We need 100,000 lower shells a year for a children's drawing robot; places are in mm from the body's axis at the table, y rearward. A dome of 55 radius closes it at z 55.5, with 2.2 mm screws from below into 4.5 mm posts at (±35, −20.5) and (±20, 39.2), and keeps a 28 mm speaker at y 49.5, z 73, in a channel open below; 5 mm arms swing out at both sides down to z 47.5, between y −22.5 and 36.7. It holds three upright 5 mm steel rods, knurled at the foot, at (15.5, −9.3), (−23, −27.5) and (0, 22.8), whose 2 N carriage stops at z 17; an 18.6 × 69 cell along x at y 9, z 13.2, on a 1.5 mm foam pad, with strap screws at (±8.2, −4.5) and (±8.2, 22.5); a motor bracket at z 10, screwed at (±19, −17.5) and pegged at (±6, −17.5), with a pinion that must not walk off its shaft, which ends at x 0, y −14, z 30; a charging board at z 16.3, screwed at (±11.5, 43), with its USB-C port at z 19.5; and a 60 mm square foot pad, 1 mm thick, with corners of 25 mm radius.

One piece has to hold a dozen others in place, so I mould it in ABS with 2.5 mm walls and let ribs and posts on the floor do the holding.

The rods matter most. Each is pressed at least 10 mm deep into a post with 0.08 mm of interference, to which the knurl adds. The bore bears on four straight lands, and only the flutes between them have draft, so the rod stands upright. The posts end at z 17 and are the carriage's lower stop.

The shell screws sit in deep wells with their seats at z 53.3, so 9.5 mm screws reach the dome's posts. Ribs tie the wells to the wall. A 2 mm lip locates the dome. The wells rise past the seam to z 57, where 1.5 mm deep sockets centre the tips of the dome's posts; wells that stopped at the seam, z 55.5, would leave no material for these sockets.

The side notches go down to z 46.3, 1.2 mm below the arms. Two fingers rise to z 62.8 and keep the speaker from sliding out of its channel. The port's recess, 16.6 × 7 mm, needs the mould's only slide.

CAD program (CadQuery, mm):

```python
"""Tub."""

import math
import cadquery as cq

WALL = 2.5
RIB = 1.3
DRAFT = 0.6  # degrees, on posts, ribs and bores
PILOT_D, PASS_D, BOSS_D = 1.75, 2.5, 4.6
LEAD_IN = 0.3
BODY_R, SEAM_Z, BASE_Z = 55, 55.5, 0.4
TUB_ARCS = [(850, 2.2), (64, 16.5), (20, 62)]
FLOOR_Z = BASE_Z + WALL
LIP_H, LIP_PLAY = 2, 0.1
SLOT_Y, SLOT_Z = (-22.5, 36.7), (46.3, 64.3)  # arm slots: front and back, bottom and top
WELLS = [(-35, -20.5), (35, -20.5), (-20, 39.2), (20, 39.2)]  # the four shell screws
WELL_D, WELL_SEAT_Z, POST_D = 4.6, 53.3, 4.5  # seat and post
TUB_RIBS = [-170, -110, -70, -10, 35, 145]  # degrees from +x
PAD_SIZE, PAD_CORNER, PAD_T = 60, 25, 1
PORT_SIZE, PORT_Z, PORT_Y = (16.6, 7), 19.5, 50.8  # the recess takes a USB Type-C plug's overmould, 12.35 x 6.5
LAMP_X, LAMP_Z = -6.6, 18.4
GRILLE_Z = 73
SHAFT_L = 10
PRESS = 0.08
PINION_Z = 30
LIFT_FACE_Y, LIFT = -24, (-3, 8)  # the lift motor's face; travel from the drawing height
BRACKET_Z, BRACKET_FOOT, BRACKET_SCREWS, BRACKET_PEGS = 10, 2, [(-19, -17.5), (19, -17.5)], [(-6, -17.5), (6, -17.5)]
PEG_D = 2
SKIRT_Z = 34.5
RODS = MAIN_ROD, SIDE_ROD, REAR_ROD = [(15.5, -9.3), (-23, -27.5), (0, 22.8)]
ROD_D = 5
ROD_ZS = [6, 6, 3.6]  # their feet
BUSH_D, BUSH_Z = 8.8, (20, 51)
BUNDLE_D = 3
LIFT_FORK = (10.5, -33, 12)
CELL_D = 18.6
CELL_L = 69
CELL_Y = 9
CELL_Z = 13.2
STRAP_XS = (-8.2, 8.2)
CRADLE_XS = (-26, 26)
STRAP_SPAN = 27
SPEAKER_Y = 49.5
FINGER_X = 10.3
BOARD_T = 1.6
CHARGE_Y = 39
CHARGE_SCREWS = [(-11.5, 43), (11.5, 43)]
USB_SIZE = (8.94, 6.8, 3.26)
CHARGE_Z = PORT_Z - USB_SIZE[2] / 2 - BOARD_T


def lean(height, angle=DRAFT):
    return abs(height) * math.tan(math.radians(angle))


def polar(r, angle):
    return (r * math.cos(math.radians(angle)), r * math.sin(math.radians(angle)))


def heading(a, b):
    return math.degrees(math.atan2(b[1] - a[1], b[0] - a[0]))


def posts(places, root, tip, d, draft=DRAFT):
    """Round posts or cored holes, d across at the tip and wider by their draft toward the root."""
    radii = (d / 2 + lean(tip - root, draft), d / 2)
    cone = cq.Solid.makeCone(*(radii if tip > root else radii[::-1]), abs(tip - root))
    return (
        cq.Workplane()
        .pushPoints([(x, y, min(root, tip)) for x, y in places])
        .eachpoint(lambda loc: cone.moved(loc), True)
        .combine()
    )


def pilots(places, mouth, floor):
    """Cored holes for thread-forming screws, with a lead-in."""
    bores = posts(places, mouth, floor, PILOT_D - 2 * lean(floor - mouth))
    return bores.union(posts(places, mouth, mouth - LEAD_IN, PILOT_D - 0.1, 45))


def slab(centre, size, root, tip, angle=0, draft=DRAFT):
    """A rib or a cored pocket, of that size at the tip and wider by its draft toward the root."""
    grow = 2 * lean(tip - root, draft)
    return (
        cq.Workplane()
        .transformed(rotate=(0, 0, angle), offset=(*centre, root))
        .rect(size[0] + grow, size[1] + grow)
        .workplane(offset=tip - root)
        .rect(*size)
        .loft(ruled=True)
    )


def fluted_bore(at, mouth, end, d):
    """A straight bore that bears on four lands from end to end; the flutes between them have the draft."""
    bore = cq.Workplane(origin=(*at, end)).circle(d / 2).extrude(mouth - end)
    for angle in (45, 135):
        bore = bore.union(slab(at, (d + 0.3, 2.1), mouth, end, angle, 0.5))
    return bore


def rib(a, b, root, tip):
    return slab(((a[0] + b[0]) / 2, (a[1] + b[1]) / 2), (math.dist(a, b), RIB), root, tip, heading(a, b))


def lead_fork(at, root):
    """Two prongs that grip a harness running along x."""
    x, y, z = at
    prongs = cq.Workplane()
    for side in (-1, 1):
        prongs = prongs.union(slab((x, y + side * (BUNDLE_D / 2 + 1.1)), (RIB, 2.4), root, z + 3.5))
    return prongs


MERIDIAN = cq.Plane((0, 0, 0), (*polar(1, 52), 0), (*polar(1, 52 - 90), 0))  # between the arm slot and the rear screw


def skin_arcs():
    """The tub's outline: each arc's centre, radius, first and last angle."""
    point, start, arcs = cq.Vector(BODY_R, SEAM_Z), DRAFT, []
    for radius, end in [*TUB_ARCS, (None, 90)]:
        radius = radius or (point.y - BASE_Z) / (1 - math.sin(math.radians(start)))
        centre = point - cq.Vector(*polar(radius, -start))
        arcs.append((centre, radius, -start, -end))
        point, start = centre + cq.Vector(*polar(radius, -end)), end
    return arcs


def tub_form(inset=0):
    outline = cq.Workplane(MERIDIAN).moveTo(BODY_R - inset, SEAM_Z)
    for centre, radius, start, end in skin_arcs():
        middle, point = (centre + cq.Vector(*polar(radius - inset, a)) for a in ((start + end) / 2, end))
        outline = outline.threePointArc(middle, point)
    return outline.lineTo(0, point.y).lineTo(0, SEAM_Z).close().revolve(360, (0, 0, 0), (0, 1, 0))


def arm_slots(root, tip):
    """The two side notches of a shell, open toward the seam."""
    notches = cq.Workplane()
    for side in (-1, 1):
        notches = notches.union(slab((side * 50, sum(SLOT_Y) / 2), (40, SLOT_Y[1] - SLOT_Y[0]), root, tip, draft=1))
    return notches.edges("|X").edges("<Z").fillet(1.5)


def wall_ties(places, root, tip):
    ties = cq.Workplane()
    for x, y in places:
        ties = ties.union(rib((x, y), polar(BODY_R - 0.8, heading((0, 0), (x, y))), root, tip))
    return ties


STRAP_SCREWS = [(x, CELL_Y + side * STRAP_SPAN / 2) for x in STRAP_XS for side in (-1, 1)]
REAR = cq.Plane((0, PORT_Y, PORT_Z), (-1, 0, 0), (0, 1, 0))  # the port, seen from behind


def tub_fittings():
    """All that stands on the tub's floor."""
    rod_seat = BUSH_Z[0] + LIFT[0]
    inside = cq.Workplane()
    # cradle for the cell, which the foam presses up into its straps
    for x in STRAP_XS + CRADLE_XS:
        inside = inside.union(rib((x, CELL_Y - STRAP_SPAN / 2), (x, CELL_Y + STRAP_SPAN / 2), 0, CELL_Z - 2))
    cell = (
        cq.Workplane()
        .cylinder(CELL_L, CELL_D / 2 + 0.3)
        .rotate((0, 0, 0), (0, 1, 0), 90)
        .translate((0, CELL_Y, CELL_Z))
    )
    inside = inside.cut(cell)
    for side in (-1, 1):
        x = side * (CELL_L / 2 + 1.2)
        inside = inside.union(rib((x, CELL_Y - 6), (x, CELL_Y + 6), 0, CELL_Z - 2))
    inside = inside.union(posts(STRAP_SCREWS, 0, CELL_Z, BOSS_D))
    # wells for the shell screws, tied to the wall
    inside = inside.union(posts(WELLS, 0, SEAM_Z + 1.5, WELL_D + 2.8))
    inside = inside.union(wall_ties(WELLS, 0, SKIRT_Z + LIFT[0] - 1.5))
    for angle in TUB_RIBS:
        inside = inside.union(
            rib(polar(BODY_R - 8, angle), polar(BODY_R - 0.8, angle), 0, SKIRT_Z + LIFT[0] - 1.5)
        ).union(rib(polar(BODY_R - 17, angle), polar(BODY_R - 7, angle), 0, 10))
    # seats of the guide rods
    inside = (
        inside.union(posts(RODS, 0, rod_seat, BUSH_D))
        .union(rib((5, MAIN_ROD[1]), (29, MAIN_ROD[1]), 0, rod_seat - 4))
        .union(rib((MAIN_ROD[0], BRACKET_SCREWS[1][1]), (MAIN_ROD[0], -1.5), 0, BRACKET_Z - 0.5))
        .union(rib(SIDE_ROD, WELLS[0], 0, rod_seat - 4))
        .union(wall_ties([SIDE_ROD], 0, rod_seat - 4))
        .union(rib((-9, REAR_ROD[1]), (9, REAR_ROD[1]), 0, CELL_Z))
    )
    # plinth of the lift motor's bracket
    inside = (
        inside.union(rib(*BRACKET_SCREWS, 0, BRACKET_Z))
        .union(posts(BRACKET_SCREWS, 0, BRACKET_Z, BOSS_D))
        .union(posts(BRACKET_PEGS, 0, BRACKET_Z, PEG_D + 1))
        .union(posts(BRACKET_PEGS, BRACKET_Z, BRACKET_Z + BRACKET_FOOT, PEG_D))
        .union(lead_fork(LIFT_FORK, 0))
    )
    # a keeper before the pinion, so that it can't walk off its shaft
    keeper = LIFT_FACE_Y + SHAFT_L + 0.5 + RIB / 2
    inside = inside.union(rib((-3.5, keeper), (3.5, keeper), 0, PINION_Z + 2))
    inside = inside.union(rib((0, keeper), (0, keeper + 5), 0, PINION_Z - 2))
    # seat of the charging board, and the flat behind the port
    inside = (
        inside.union(posts(CHARGE_SCREWS, 0, CHARGE_Z, BOSS_D))
        .union(rib((-4, CHARGE_Y - 8), (4, CHARGE_Y - 8), 0, CHARGE_Z))
        .union(slab((0, PORT_Y + 1.2), (2 * FINGER_X, 6), 0, PORT_Z + 4.7))
    )
    # two fingers that keep the speaker in its channel
    for side in (-1, 1):
        inside = inside.union(rib((side * FINGER_X, SPEAKER_Y - 1.8), (side * FINGER_X, BODY_R), 0, SEAM_Z))
    return inside.intersect(tub_form(WALL / 2))


def make_tub():
    lip_r = BODY_R - WALL / 2 - LIP_PLAY / 2
    rod_seat = BUSH_Z[0] + LIFT[0]
    lip = (
        cq.Workplane(MERIDIAN)
        .polyline([
            (BODY_R - WALL, SEAM_Z),
            (lip_r, SEAM_Z),
            (lip_r - 0.1, SEAM_Z + LIP_H),
            (BODY_R - WALL + 0.03, SEAM_Z + LIP_H),
        ])
        .close()
        .revolve(360, (0, 0, 0), (0, 1, 0))
    )
    tub = (
        tub_form()
        .cut(tub_form(WALL))
        .union(lip)
        .cut(arm_slots(SEAM_Z + 5, SLOT_Z[0]))
        .union(tub_fittings())
    )
    for side in (-1, 1):
        tub = tub.union(slab((side * FINGER_X, SPEAKER_Y - 0.3), (RIB - 0.2, 2.8), SEAM_Z, GRILLE_Z - 10.2))
    # screw wells, carried on above the seam, where the fittings are trimmed, with a socket for each post of the dome
    tub = (
        tub.union(posts(WELLS, SEAM_Z, SEAM_Z + 1.5, WELL_D + 2.8))
        .cut(posts(WELLS, 0, WELL_SEAT_Z, WELL_D, 0.5))
        .cut(posts(WELLS, SEAM_Z, WELL_SEAT_Z, PASS_D))
        .cut(posts(WELLS, SEAM_Z + 1.5, SEAM_Z, POST_D + 0.3, 10))
    )
    # each rod is pressed down to a step
    for rod, z in zip(RODS, ROD_ZS):
        tub = tub.cut(fluted_bore(rod, rod_seat, z, ROD_D - PRESS))
        tub = tub.cut(posts([rod], z, FLOOR_Z + 0.4, ROD_D - 1))
    tub = (
        tub.cut(posts(RODS, rod_seat, rod_seat - 0.8, ROD_D - 0.3, 45))
        .cut(pilots(STRAP_SCREWS, CELL_Z, CELL_Z - 7))
        .cut(pilots(BRACKET_SCREWS, BRACKET_Z, FLOOR_Z + 0.5))
        .cut(pilots(CHARGE_SCREWS, CHARGE_Z, CHARGE_Z - 7))
        .cut(slab((0, PORT_Y - 4.3), (17.6, 6), PORT_Z + 5, CHARGE_Z))
    )
    # recess for the pad
    pad = (
        cq.Workplane()
        .box(PAD_SIZE + 0.4, PAD_SIZE + 0.4, PAD_T, centered=(True, True, False))
        .edges("|Z")
        .fillet(PAD_CORNER + 0.2)
    )
    tub = tub.cut(pad)
    # charging port: recess, opening for a USB Type-C plug, and the charging light
    recess = (
        cq.Workplane(REAR)
        .placeSketch(cq.Sketch().rect(*PORT_SIZE).vertices().fillet(1))
        .extrude(4, taper=-1)
    )
    openings = (
        cq.Workplane(REAR)
        .slot2D(USB_SIZE[0] + 0.5, USB_SIZE[2] + 0.5)
        .moveTo(-LAMP_X, LAMP_Z - PORT_Z)
        .circle(0.65)
        .extrude(-2)
    )
    return tub.cut(recess).cut(openings)


result = make_tub()
```
